This part carries the workpiece on a tilting head that swings 15° each way about an axis in front of it. Measure from that axis and the head's middle. Fixture plates screw on 97 mm behind the axis with four M4 screws, 50 mm along the swing by 75 mm across. Two curved guide rails, 9 mm wide, centre 24 mm to either side; their backs have a radius of 112 mm and M3 threads at 0 and ±30 mm. A toothed sector with its shim, 36 by 33.8 mm, seats at 106 mm on M3 screws at (±12.5, ±10) and two 4 mm dowels at (6.5, 12) and (−6.5, −12). Two 4 mm stop pins stand in one side, ±37 mm along and 101.4 mm behind the axis. The fixed base is 88 mm wide, with cheeks at 112.5 mm radius. Loads: 50 N at the face, 45 N m at a stop. 60 a year.

Guides and sector must share one centre, so everything that faces the base is milled in one clamping from 6061-T6. The back is a convex seat of 112 mm radius, which leaves 0.5 mm to the base's cheeks. Beside each guide rail a ridge stands 2 mm proud, so the rail has a shoulder to lie against.

Between the ridges a channel 34 mm wide takes the sector on a flat seat, with 9 mm of metal left up to the work face. That face is 101 by 87.4 mm and has 15 M4 threads, among them the fixture's rectangle. The guide screws go in from this face with sunk heads, so a fixture lies flat.

At a stop, a pin 108 mm from the axis takes 45 / 0.108 = 420 N. It is 10 mm long and sits pressed 6.5 mm deep. The ends taper to 3 mm, outside the screws.

The model, in FreeCAD:

```python
"""Cradle. x runs along the swing, y along the swing axis and z toward that axis, which lies at z = 151."""

import math
import FreeCAD as App
import Part
from FreeCAD import Vector

PY = Vector(0, 1, 0)
NY = Vector(0, -1, 0)
PZ = Vector(0, 0, 1)
NZ = Vector(0, 0, -1)
BOTH = (-1, 1)
PITCH = {2.5: 0.45, 3: 0.5, 4: 0.7, 5: 0.8, 6: 1}
CLEARANCE = {2.5: 2.9, 3: 3.4, 4: 4.5, 5: 5.5, 6: 6.6}
COUNTERBORE = {2.5: 5.2, 3: 6, 4: 8, 5: 9.5, 6: 11}
DOWEL_TIGHT = 0.03
GRID = 25  # pitch of the work face's M4 threads along the swing
DOWEL_D = 4
DOWEL_ROOM = 6.5


def four(a, b):
    return [(i * a, j * b) for i in BOTH for j in BOTH]


def at_z(z, points):
    return [Vector(x, y, z) for x, y in points]


T_W = 88
T_FACE = 54
CRADLE_HALF = 50.5
CRADLE_W = T_W - 0.6
T_PIVOT = 151
T_STOP_PIN = (37, 49.6)
CRADLE_R = 112
GUIDE_W = 9
GUIDE_INNER_Y = 24
GUIDE_GRIP = 7
RIDGE_R, RIDGE_HALF, CHANNEL_HALF, CHANNEL_Z = 114, GUIDE_INNER_Y - GUIDE_W / 2, 17, 45
SECTOR_BOLTS = (12.5, 10)
SECTOR_DOWEL = (6.5, 12)


def seat_z(radius, x):
    """Height at x of an arc about the goniometer's pivot."""
    return T_PIVOT - math.sqrt(radius**2 - x**2)


GUIDE_INNER_X = (0, 30)
CRADLE_WORK = at_z(T_FACE, [(GRID * i, y) for i in (-1, 0, 1) for y in (-37.5, -12.5, 0, 12.5, 37.5)])
CRADLE_SECTOR = at_z(CHANNEL_Z, four(*SECTOR_BOLTS))
SECTOR_DOWEL_PATTERN = four(*SECTOR_DOWEL)[::3]
CRADLE_DOWELS = at_z(CHANNEL_Z, SECTOR_DOWEL_PATTERN)
CRADLE_PINS = [Vector(s * T_STOP_PIN[0], -CRADLE_W / 2, T_STOP_PIN[1]) for s in BOTH]


def block(x, y, z):
    """A box between two x, two y and two z."""
    return Part.makeBox(x[1] - x[0], y[1] - y[0], z[1] - z[0], Vector(x[0], y[0], z[0]))


def about(size):
    return -size / 2, size / 2


def drill(d, depth, out, points):
    """Cylinders that go in from these points, against the outward direction."""
    return [Part.makeCylinder(d / 2, depth, p, out * -1) for p in points]


def pivot_cylinder(half, radius):
    return Part.makeCylinder(radius, 2 * half, Vector(0, -half, T_PIVOT), PY)


def make_cradle():
    part = pivot_cylinder(CRADLE_W / 2, CRADLE_R).fuse(pivot_cylinder(RIDGE_HALF, RIDGE_R))
    part = part.common(block((-CRADLE_HALF, CRADLE_HALF), about(T_W), (0, T_FACE)))
    part = part.cut(block((-CRADLE_HALF, CRADLE_HALF), (-CHANNEL_HALF, CHANNEL_HALF), (0, CHANNEL_Z)))
    part = part.removeSplitter()

    # work face
    part = part.cut(drill(4, T_FACE, PZ, CRADLE_WORK))

    # guide rails
    for x in GUIDE_INNER_X:
        thickness = T_FACE - seat_z(CRADLE_R, x)
        sunk = round(thickness - GUIDE_GRIP, 1)
        points = sorted(set(four(x, GUIDE_INNER_Y)))
        part = part.cut(drill(CLEARANCE[3], thickness + 1, PZ, at_z(T_FACE, points)))
        part = part.cut(drill(COUNTERBORE[3], sunk + 3, PZ, at_z(T_FACE + 3, points)))

    # sector
    part = part.cut(drill(3, 6, NZ, CRADLE_SECTOR))
    part = part.cut(drill(3 - PITCH[3], 6 + 2 * PITCH[3], NZ, CRADLE_SECTOR))

    # sector dowels
    part = part.cut(drill(DOWEL_D - DOWEL_TIGHT, DOWEL_ROOM, NZ, CRADLE_DOWELS))

    # stop pins
    part = part.cut(drill(DOWEL_D - DOWEL_TIGHT, 8, NY, CRADLE_PINS))
    return part.removeSplitter()


result = make_cradle()
Part.show(result)
```
